Rear housing of a benchtop instrument with a tipping lid; 1,000 a year.

- Datum: middle of the footprint, on the bench; y to the rear, z up.
- It covers a steel rear panel, outer face at y = 145, 296 mm wide, top at z = 230.5, with M3 threads at x ±132, z 42 and 222. Steel sides at x ±150 and a floor at z = 27 run forward from it.
- Through the back must pass: air from a 92 mm fan at (x 0, z 79); a mains inlet, flange 48 x 58, at (−105, 80); a network plug at (133.5, 70). Warm air also gathers at the top.
- In front, side panels end at y = 31.
- The lid's rear edge, at y = 31 on its sides and 33 on its top, leaves x ±158.5 free, and z up to 298 in the middle, 296 at x ±110 and, falling in a straight line from there, 274 at x ±151. It tips back 25 degrees over the cover, about y 85, z 175.
- Fingers must not reach the fan. Ethanol wipes.

The cover encloses mains parts and must stay inside the lid's sweep, so I mould it in flame-retardant PC-ABS with 2.5 mm walls.

It is a hood, open in front and below, that slides on from behind over the steel. At 314 mm wide it clears the lid's edges by 1.5 mm a side. The shoulders slope inward from z = 268 and the top is crowned, to stay under the lid.

The back stands at y = 152. Four 7.5 mm pillars bridge the gap to the panel and take M3 screws, so tightening them does not bend the wall.

For the fan there are 39 slots of 27 x 4.5 mm, 46 cm² in all and too narrow for a finger. Another 25 slots near the top let warm air out. Inlet and network plug get windows of 50 x 60 and 28 x 26 mm.

The walls draft by 1 degree. The edges of the open underside lean 2.3 degrees, so that the mould can shut on them.

CAD program (CadQuery, mm):

```python
"""Rear cover."""

import cadquery as cq

SHELL_BACK = 31
BACK = 152
WALL = 2.5
GAP = 0.4
CROWN_R = 2300
TOWER_HALF, TOWER_LOW, TOWER_TOP, TOWER_SHOULDER = 157, 26, 300, 268
PAN, SIDE, REAR = 27, 150, 145  # outer faces of the chassis
FAN_Z = 79
INLET_X = -105
INLET_Z = 80
NETWORK_X = 133.5
NETWORK_Z = 70
COVER_SCREWS = [(x, z) for x in (132, -132) for z in (42, 222)]


def prism(start, end, corners, r=0, taper=0):
    """Extrudes a polygon in x and z from start to end along y; r rounds it."""
    outline = cq.Sketch().polygon([*corners, corners[0]])
    if r:
        outline = outline.vertices().fillet(r)
    return (
        cq.Workplane("XZ", origin=(0, start, 0))
        .placeSketch(outline)
        .extrude(end - start, taper=taper)
        .mirror("XZ", (0, start, 0))
    )


def both(*half):
    """A symmetric outline from its right half."""
    return [*half, *[(-x, y) for x, y in reversed(half)]]


def crown(y, z):
    return (
        cq.Workplane("XY")
        .sphere(CROWN_R)
        .rotate((0, 0, 0), (0, 1, 0), 90)
        .translate((0, y, z - CROWN_R))
    )


def tower_body(inset=0):
    half, shoulder = TOWER_HALF - inset, TOWER_SHOULDER - 0.6 * inset
    corners = both((half, TOWER_LOW + inset), (half, shoulder), (half - 80, shoulder + 41))
    return (
        prism(SHELL_BACK + GAP, BACK - inset, corners, r=6 - inset, taper=1)
        .intersect(crown(-100, TOWER_TOP - inset))
        .faces(">Y")
        .edges()
        .fillet(4 - inset)
    )


def tower_opening():
    """The rear cover's open underside, round the chassis; its edges lean as far as wall and chassis allow, for the mould to shut on them"""
    half, top = SIDE + 5.3, PAN + 12
    return prism(SHELL_BACK, REAR + 1, [(-half, 0), (half, 0), (half, top), (-half, top)], taper=2.3)


def rear_plane(x, z):
    return cq.Workplane("XZ", origin=(x, REAR, z))


DEPTH = BACK - REAR
fan_slots = rear_plane(0, FAN_Z).rarray(7, 30, 13, 3).slot2D(27, 4.5, 90).extrude(-DEPTH)
top_slots = rear_plane(0, 255).rarray(8, 1, 25, 1).slot2D(20, 3, 90).extrude(-DEPTH)
inlet = rear_plane(INLET_X, INLET_Z).rect(50, 60).extrude(-DEPTH).edges("|Y").fillet(2)
network = rear_plane(NETWORK_X, NETWORK_Z).rect(28, 26).extrude(-DEPTH).edges("|Y").fillet(2)

bosses = rear_plane(0, 0).pushPoints(COVER_SCREWS).circle(7.5 / 2).extrude(-(DEPTH - WALL))
screw_holes = cq.Workplane("XZ", origin=(0, BACK, 0)).pushPoints(COVER_SCREWS).circle(3.4 / 2).extrude(8)

cover = (
    tower_body()
    .cut(tower_body(WALL))
    .cut(tower_opening())
    .union(bosses)
    .cut(screw_holes)
    .cut(fan_slots)
    .cut(top_slots)
    .cut(inlet)
    .cut(network)
)

result = cover
```
